Spray gets into the robot's hull, where a power board lies on a metal tray. Cover it. Zero is the board's centre, at the top of a gasket squeezed to 3 mm on the tray; x across, y to the rear, z up, in mm.

The board is 150 × 100, its top at z 4, with plugs 9 high. Ten leads rise straight from them through grommets (12 mm holes, 16 mm flanges) at y 40: x −56, −21, −3, 22, 52; y −42: x −56, −38, −16, 44; and (−66, 2). A breather with a 6 mm hole goes at (62, 0).

Eight M4 posts stand at (±91, ±35) and (±45, ±67.5). The gasket is 15 wide. The tray leaves 201 × 150; cables cross at z 44.

Staff want to see the board's lamp with the cover on. The plastic must not feed a fire. −20 to 40 °C, 60 a year.

A lamp to be seen and a fire rule point to clear, flame-rated polycarbonate. At 60 a year it is vacuum formed from sheet, 2.5 mm thick as formed, over a simple block; then the flange is trimmed and the holes are drilled in a jig.

The room inside is 160 × 112 mm just above its rounded foot and 34 mm high. That leaves 21 mm over the plugs for the leads, and the outside ends at 36.5 mm, under the crossing cables. Forming asks for 3° of draft and round edges, 4 mm inside. These narrow the flat roof, and the grommet at x −66 sets the length: its flange reaches to 74 mm, just short of the rounded edge.

The flange is 194 × 147 mm, so at least 13 mm of the gasket's width bears all round, except at the posts' holes. Eight screws press it evenly. Their holes are 5 mm for M4, because the plastic grows more with heat than the metal tray does.

The part in build123d (millimetres):

```python
"""Board hood. With the tray it makes a sealed case round the power board, for spray gets into the hull."""

import math
from build123d import *

X, Y, Z = Vector(1, 0, 0), Vector(0, 1, 0), Vector(0, 0, 1)
CLEAR = {3: 3.4, 4: 4.5, 5: 5.5, 6: 6.6}
LEAD_HOLE_D = 12
PLUGS = {"supply": (-56, 40), "switches": (-12, 40), "neck": (22, 40), "computer": (52, 40),
         "heater": (-66, 2), "control": (-56, -42), "latch": (-38, -42), "door": (-16, -42), "light": (44, -42)}  # on the power board
HOOD, HOOD_R, HOOD_DRAFT, HOOD_WALL = (160, 112, 34), (8, 4), 3, 2.5  # the room in the board's hood; the radii of its corners and of its edges
HOOD_FLANGE = (194, 147, 8)
HOOD_SCREWS = [(a * x, b * y) for x, y in ((91, 35), (45, 67.5)) for a in (1, -1) for b in (1, -1)]
HOOD_LEADS = {"supply": 5, "key": 6, "stop": 6, "neck": 5, "computer": 5, "heater": 5, "control": 5, "latch": 3, "door": 5, "light": 3}  # diameters; each has a grommet over its plug
OUTLETS = {**PLUGS, **{name: (PLUGS["switches"][0] + s * 9, PLUGS["switches"][1]) for name, s in (("key", -1), ("stop", 1))}}
HOOD_VENT, HOOD_VENT_AT = (16, 6), (62, 0)  # the membrane and its hole


def along(point, way, x_dir=None):
    """The place at point whose z points along way; its y points up where it can."""
    way = Vector(way)
    return Plane(Vector(point), x_dir or (Z.cross(way) if abs(way.Z) < 0.99 else X), way).location


def prism(face, plane, start, end, mode=Mode.ADD):
    """Extrudes a face drawn in (y, z) for "x", (x, z) for "y" or (x, y) for "z" from start to end along that axis."""
    base, way = {"x": (Plane.YZ, X), "y": (Plane.XZ, Y), "z": (Plane.XY, Z)}[plane]
    extrude(Pos(way * start) * (base * face), end - start, dir=way, mode=mode)


def bore(points, way, diameter, depth):
    """Holes that enter at points, against way."""
    with Locations(*(along(p, way) for p in points)):
        Cylinder(diameter / 2, depth, align=(Align.CENTER, Align.CENTER, Align.MAX), mode=Mode.SUBTRACT)


def block(xs, ys, zs, mode=Mode.ADD):
    with Locations((sum(xs) / 2, sum(ys) / 2, sum(zs) / 2)):
        Box(*(abs(b - a) for a, b in (xs, ys, zs)), mode=mode)


def hood_flange():
    with BuildSketch() as sketch:
        RectangleRounded(*HOOD_FLANGE)
    return sketch.face()


def hood_body(wall=0):
    """The room in the board's hood, standing on a plate whose top is z = 0; with wall, the hood's outside."""
    (wide, deep, high), (corner, edge) = HOOD, HOOD_R
    grow = wall * math.tan(math.radians(45 - HOOD_DRAFT / 2))
    with BuildPart() as part:
        block((-wide, wide), (-deep, deep), (-1, wall))
        with BuildSketch(Plane.XY.offset(wall)):
            RectangleRounded(wide + 2 * grow, deep + 2 * grow, corner + grow)
        extrude(amount=high, taper=HOOD_DRAFT)
        levels = part.faces().filter_by(Plane.XY).sort_by(Axis.Z)
        root = levels[1].inner_wires()[0].edges()
        fillet(levels[-1].edges(), edge + wall)
        fillet([e for e in part.edges() if any(e.center() == r.center() for r in root)], edge - wall)
    return part.part


flange, top = hood_flange(), HOOD[2] + HOOD_WALL
with BuildPart() as part:
    add(hood_body(HOOD_WALL))
    prism(flange, "z", 0, top, Mode.INTERSECT)
    add(hood_body(), mode=Mode.SUBTRACT)
    bore([(*p, HOOD_WALL) for p in HOOD_SCREWS], Z, CLEAR[4] + 0.5, HOOD_WALL)
    for places, diameter in (([OUTLETS[name] for name in HOOD_LEADS], LEAD_HOLE_D), ([HOOD_VENT_AT], HOOD_VENT[1])):
        bore([(*p, top) for p in places], Z, diameter, HOOD_WALL)

result = part.part
```
